Our drip pan needs an outlet underneath. It takes the coolant pump's whole flow, 63 L/min of water with fine grit, by gravity alone. No more than 30 mm may stand in the pan meanwhile.

Measure from the underside of the pan's floor, which is 1.5 mm stainless 304. The pan lies on a cast deck 35 mm thick with an 80 mm hole for the outlet. A moulded rubber elbow with a 60 mm bore and 70 mm outside comes up from below. Its mouth ends 25 mm under the pan, and it needs 35 mm of overlap. Its clip must sit below the deck, where a hand can reach it. The hole in the pan's floor will be cut to suit your bore. The outlet carries only the hose's weight. Quantity: 30 a year.

The hose sets the outside at 60 mm. Its mouth is 25 mm down and wants 35 mm of overlap, so the length is 60 mm. The tube then ends 25 mm below the deck, which leaves room for the clip.

The wall is my choice. With 2 mm the bore is 56 mm. As a plain orifice that needs about 26 mm of water to pass 63 L/min (flow factor 0.6), inside the 30 mm allowed. A 4 mm wall would leave 52 mm and need about 35 mm, so thin wall matters here.

It is sawn from stock 304 tube with square ends and welded to the pan in the same metal. I add no bead at the hose end: the head of water is tiny, and a clip on 35 mm of plain tube holds it.

CAD program (build123d, mm):

```python
"""Drain spigot, drawn upside down: z = 0 is the underside of the pan's floor, and +z points down to the hose."""

from build123d import *

DRAIN_D = 60
DRAIN_LONG = 60


def turned(*profile, mode=Mode.ADD):
    """Revolves an outline of (diameter, z) or (diameter, z, corner radius) about z."""
    revolve(Plane.XZ * outline([(d / 2, *rest) for d, *rest in profile]), Axis.Z, mode=mode)


def outline(points):
    """A sketch through (u, v) or (u, v, corner radius)."""
    flat = [p[:2] for p in points]
    if sum(a[0] * b[1] - a[1] * b[0] for a, b in zip(flat, flat[1:] + flat[:1])) < 0:
        flat.reverse()
    with BuildSketch() as sketch:
        Polygon(*flat, align=None)
        for u, v, r in (p for p in points if len(p) == 3):
            fillet(sketch.vertices().sort_by_distance((u, v, 0))[0], r)
    return sketch.sketch


bore = DRAIN_D - 4
outside = DRAIN_D
high = DRAIN_LONG
lead_in = 0

with BuildPart() as ring:
    turned((bore, 0), (outside, 0), (outside, high), (bore, high))
    if lead_in:
        chamfer(ring.edges().filter_by(GeomType.CIRCLE), lead_in)

result = ring.part
```
